- Passes the force of a coil spring to the end of a small hydraulic spool, and stops the spool's travel.
- Spool: 6 mm, flat end, moves 3 mm.
- Spring: 17 mm outside, 10.2 mm inside, 36 mm long when fitted. Its near end is 3 mm from the spool's tip.
- Chamber: 22.5 mm bore, full of oil, which must pass this piece freely as it moves.
- Stop: a fixed ring, 18.7 mm inside and 21.8 mm outside, 3 mm behind the spring's near end.
- At the spring's far end, a nose reaches 6 mm into the coil. It can be screwed 2.2 mm closer.
- Force: up to 960 N.
- 1,000 a year.

The force is modest, and nothing slides hard here, so free-cutting steel turned from bar is enough.

A 3 mm collar lies between spool and spring. At 22.3 mm it is guided by the chamber with 0.2 mm of play, and its rim overlaps the stop ring. Two flats, 17.5 mm apart, let the oil by: each opens about 24 mm². They still leave the whole 17 mm spring supported.

A 9 mm stem stands 12 mm into the spring and keeps it central, with 0.6 mm clear all round. With the spool at its stop and the adjuster fully in, nearly 13 mm remains to the nose opposite. The stem's end has a 0.5 mm chamfer, so the spring slips on easily.

CAD program (CadQuery, mm):

```python
"""Cutoff seat. Oil passes its collar at two flats."""

import cadquery as cq

EDGE = 0.5
M24F = (24, 1.5)
SEAT_T = 3
SEAT_L = 15
CAP_THREAD = M24F
CAP_BORE = 17.5
SPRING_WIRE = 3.4
SPRING_OUTER = 17


def drill_under(d, pitch):
    step = 0.05 if d - pitch < 13 else 0.25
    return round(round((d - pitch) / step) * step, 2)


def stem_d(wire, outer):
    return int(outer - 2 * wire - 0.5)


def collar_d(thread):
    """The collar runs in the chamber, whose bore is the tapping size for this thread."""
    return drill_under(*thread) - 0.2


seat = (
    cq.Workplane("XY")
    .circle(collar_d(CAP_THREAD) / 2)
    .extrude(SEAT_T)
    .intersect(cq.Workplane("XY").box(CAP_BORE, 30, 30))
)
stem = (
    cq.Workplane("XY", origin=(0, 0, SEAT_T))
    .circle(stem_d(SPRING_WIRE, SPRING_OUTER) / 2)
    .extrude(SEAT_L - SEAT_T)
    .faces(">Z")
    .edges()
    .chamfer(EDGE)
)

result = seat.union(stem)
```
